Design the spindle on which a surgical arm turns about its upright axis. Heights are from the upper face of the top bearing.

- Bearings: two thin-section, 100 × 125 × 13 mm. The top one ends at 0, the lower face of the bottom one is at -160. They are set against each other by a ground shim, nominally 0.5 mm, under the bottom inner ring.
- Above: a cable drum sits at +16, with a locating recess 107.7 mm across and 4 mm deep, and eight holes for M8 on an 82 mm circle.
- Below: a clamp ring with a 60 mm spigot, 3 mm long, and four holes for M5 on an 80 mm circle. It presses on the shim.
- Inside: the arm's wiring, through a bush of 44 mm bore.
- Loads: 100 N m overturning, 100 N m torque, about 75 kg.
- Travel ±125°, indoors.
- Quantity: 300 a year.

Stress hardly matters here: 100 N m in a 100 mm tube with a 60 mm bore gives under 2 MPa. Running true and holding the bearings matter. C45 steel expands like the bearing rings, so the fit stays the same when warm, and it takes strong threads in its end faces.

The spindle is turned, with both seats cut in one chucking so that they share an axis. Only the upper seat, against its shoulder, is 0.005 mm over size on the radius and pressed. The rest is 0.01 mm under, so the lower ring can slide until the shim sets the preload.

The head is 107.6 mm across and 16 mm high. It forms the shoulder and centres the drum. The foot ends at -160.5, level with the nominal shim's underside. The 60 mm bore clears the wiring, takes the clamp ring's spigot, and leaves a 20 mm wall for the M8 and M5 threads.

The part in CadQuery (millimetres):

```python
"""Spindle of the arm's upright axis, J1. Z counts up from the floor: the upper face of the top bearing, the brief's 0, is at z = 930."""

import cadquery as cq


PITCH = {5: 0.8, 8: 1.25}
TIGHT = 0.005
SLIDE = 0.01


def bore(body, face, places, d, depth):
    """Blind holes from the height `face`; a negative depth goes down."""
    holes = cq.Workplane("XY", origin=(0, 0, face)).polarArray(*places).circle(d / 2).extrude(depth)
    return body.cut(holes)


def tapped(body, face, places, size, grip, way):
    """Threads that take `grip` of a screw."""
    body = bore(body, face, places, size, way * (grip + 2 * PITCH[size]))
    return bore(body, face, places, size - PITCH[size], way * (grip + 4 * PITCH[size]))


BEARINGS = {"100x125": (100, 125, 13)}

SHIM = 0.5
J1_LOW = 770
J1_HIGH = 930
J1_HEAD = 946
J1_FOOT = J1_LOW - SHIM
J1_BORE_R = 30
# radius, first angle, sweep, count
SPINDLE_SCREWS = (41, 22.5, 360, 8)
CLAMP_SCREWS = (40, 45, 360, 4)

# only the seat at its shoulder is pressed, and both rings slide over the rest
d, _, wide = BEARINGS["100x125"]
slide_r = d / 2 - SLIDE
seat_r = d / 2 + TIGHT

spindle = (
    cq.Workplane("XZ")
    .polyline([
        (J1_BORE_R, J1_FOOT + 0.5),
        (J1_BORE_R + 0.5, J1_FOOT),
        (slide_r - 0.6, J1_FOOT),
        (slide_r, J1_FOOT + 0.6),
        (slide_r, J1_HIGH - wide - 1),
        (seat_r, J1_HIGH - wide),
        (seat_r, J1_HIGH),
        (53.8, J1_HIGH),
        (53.8, J1_HEAD - 0.8),
        (53.8 - 0.8, J1_HEAD),
        (J1_BORE_R + 0.5, J1_HEAD),
        (J1_BORE_R, J1_HEAD - 0.5),
    ])
    .close()
    .revolve(360, (0, 0, 0), (0, 1, 0))
)
spindle = tapped(spindle, J1_HEAD, SPINDLE_SCREWS, 8, 14, -1)
spindle = tapped(spindle, J1_FOOT, CLAMP_SCREWS, 5, 7, 1)

result = spindle
```
